- Takes up to 127 A rms (two chips in turn, 57 A mean each) from a soldered circuit to an M5 screw on top of a power module.
- Datum: screw axis; z from the heat sink.
- Solder land at z 4.23: x ±4, y −7 to 0.3. The nearest chip edge is at x 5.5.
- Gel fills to z 12, hard epoxy from 13 to 19. Case and terminal may grow apart by 0.02 mm between land and epoxy.
- The lid is lowered over it through a slot 10.9 × 1.4 mm centred at y −6.1.
- Lid seat at z 29, y ±5.4, with a loose M5 nut flush in it, 8 mm across flats. The contact face must end at z 30.
- Screw tightened to 3 N m; cables are supported elsewhere.
- 300,000 a year.

The lid has to pass over it, so this is a strip that stands upright and is folded over the nut last. Copper 10 × 1 mm, nickel plated, gives 10 mm² and fits the slot. At 127 A rms the terminal, with its narrower foot, loses about 1.4 W; even if all of that left by one end, the other would be only some 7 K hotter. A progressive die makes everything except that fold.

Below z 12.5 the strip narrows to 7 mm, which leaves 2 mm to the chip instead of 0.5 mm. The flat of the foot is 7 × 5.6 mm.

A straight leg would pass the 0.02 mm of growth to the solder as about 2 kN. I offset the leg sideways by 6.6 mm at z 10, in the soft gel, so that it can flex. Higher up, a 2.5 mm hole at z 16 lets the epoxy run through and hold the strip against pull.

The eye is 5.5 × 6 mm: free for the screw, too small for the nut. Since the nut is loose, the top fold yields at about 55 N of upward pull.

The model, in FreeCAD:

```python
"""Power terminal."""

import FreeCAD as App
import Part
from FreeCAD import Vector

CASE_W = 21
PLATE_T = 3
STRAP_W, STRAP_T, STRAP_BEND_R, STRAP_CORNER_R = 10, 1, 1.2, 1
STRAP_TOP_Z, STRAP_TIP_Y, STRAP_Y = 30, 5.5, -6.1
RELIEF_Z, LEG_Y = 10, 0.5  # strain-relief bend, free to flex in the gel
FOOT_W, NECK_Z = 7, 12.5  # narrower below here, to keep clear of the chips
NECK = [(STRAP_W / 2, NECK_Z + (STRAP_W - FOOT_W) / 2), (FOOT_W / 2, NECK_Z)]
EYE_W, EYE_L = 5.5, 6
ANCHOR_D, ANCHOR_Z = 2.5, 16  # the epoxy runs through this hole
PLINTH_Z = STRAP_TOP_Z - STRAP_T
CERAMIC_T = 0.63
FOIL_T = 0.3
CERAMIC_Z = PLATE_T + FOIL_T
TRACK_Z = CERAMIC_Z + CERAMIC_T
CIRCUIT_Z = TRACK_Z + FOIL_T
TOE_Y = -6.8  # where the soldered feet end
STRAP_LINE = [
    (TOE_Y, CIRCUIT_Z + STRAP_T / 2), (LEG_Y, CIRCUIT_Z + STRAP_T / 2),
    (LEG_Y, RELIEF_Z), (STRAP_Y, RELIEF_Z),
    (STRAP_Y, PLINTH_Z + STRAP_T / 2), (STRAP_TIP_Y, PLINTH_Z + STRAP_T / 2)]


def strip_side(points, offset, mid_r):
    """The edges of one side of a strip with square bends, and their first and last points."""
    dirs = [(b - a).normalize() for a, b in zip(points, points[1:])]
    normals = [Vector(1, 0, 0).cross(d) for d in dirs]
    first = start = points[0] + normals[0] * offset
    edges = []
    for corner, u, v, normal in zip(points[1:-1], dirs, dirs[1:], normals):
        centre = corner + (v - u) * mid_r
        r = mid_r - offset * normal.dot(v)  # smaller on the inside of the bend
        arc_start, arc_end = centre - v * r, centre + u * r
        arc_mid = centre + (u - v).normalize() * r
        edges.append(Part.LineSegment(start, arc_start).toShape())
        edges.append(Part.Arc(arc_start, arc_mid, arc_end).toShape())
        start = arc_end
    last = points[-1] + normals[-1] * offset
    edges.append(Part.LineSegment(start, last).toShape())
    return edges, first, last


def bent_strip(line, width, thickness, bend_r, corner_r, necked=False):
    """A strip bent along its middle line (y, z), with the corners of both ends rounded."""
    points = [Vector(-width / 2, y, z) for y, z in line]
    mid_r = bend_r + thickness / 2
    left, left_first, left_last = strip_side(points, thickness / 2, mid_r)
    right, right_first, right_last = strip_side(points, -thickness / 2, mid_r)
    tip = Part.LineSegment(left_last, right_last).toShape()
    toe = Part.LineSegment(right_first, left_first).toShape()
    outline = Part.Wire([*left, tip, *reversed(right), toe])
    strip = Part.Face(outline).extrude(Vector(width, 0, 0))
    if necked:
        profile = [(FOOT_W / 2, 0), (width / 2, 0), *NECK, (FOOT_W / 2, 0)]
        for side in (1, -1):
            wire = Part.makePolygon([Vector(side * x, -CASE_W, z) for x, z in profile])
            strip = strip.cut(Part.Face(wire).extrude(Vector(0, 2 * CASE_W, 0)))
        strip = strip.removeSplitter()
    corners = [e for e in strip.Edges
               if abs(e.Length - thickness) < 1e-4
               and any(abs(e.CenterOfMass.y - y) < 1e-4 for y in (line[0][0], line[-1][0]))]
    return strip.makeFillet(corner_r, corners)


terminal = bent_strip(STRAP_LINE, STRAP_W, STRAP_T, STRAP_BEND_R, STRAP_CORNER_R, necked=True)

eye_r = EYE_W / 2
eye_y = (EYE_L - EYE_W) / 2
eye = Part.Wire([
    Part.LineSegment(Vector(eye_r, -eye_y, PLINTH_Z), Vector(eye_r, eye_y, PLINTH_Z)).toShape(),
    Part.Arc(Vector(eye_r, eye_y, PLINTH_Z), Vector(0, EYE_L / 2, PLINTH_Z),
             Vector(-eye_r, eye_y, PLINTH_Z)).toShape(),
    Part.LineSegment(Vector(-eye_r, eye_y, PLINTH_Z), Vector(-eye_r, -eye_y, PLINTH_Z)).toShape(),
    Part.Arc(Vector(-eye_r, -eye_y, PLINTH_Z), Vector(0, -EYE_L / 2, PLINTH_Z),
             Vector(eye_r, -eye_y, PLINTH_Z)).toShape()])
terminal = terminal.cut(Part.Face(eye).extrude(Vector(0, 0, STRAP_T)))

anchor = Part.makeCylinder(ANCHOR_D / 2, 2 * STRAP_T,
                           Vector(0, STRAP_Y - STRAP_T, ANCHOR_Z), Vector(0, 1, 0))
terminal = terminal.cut(anchor)

result = terminal
Part.show(result)
```
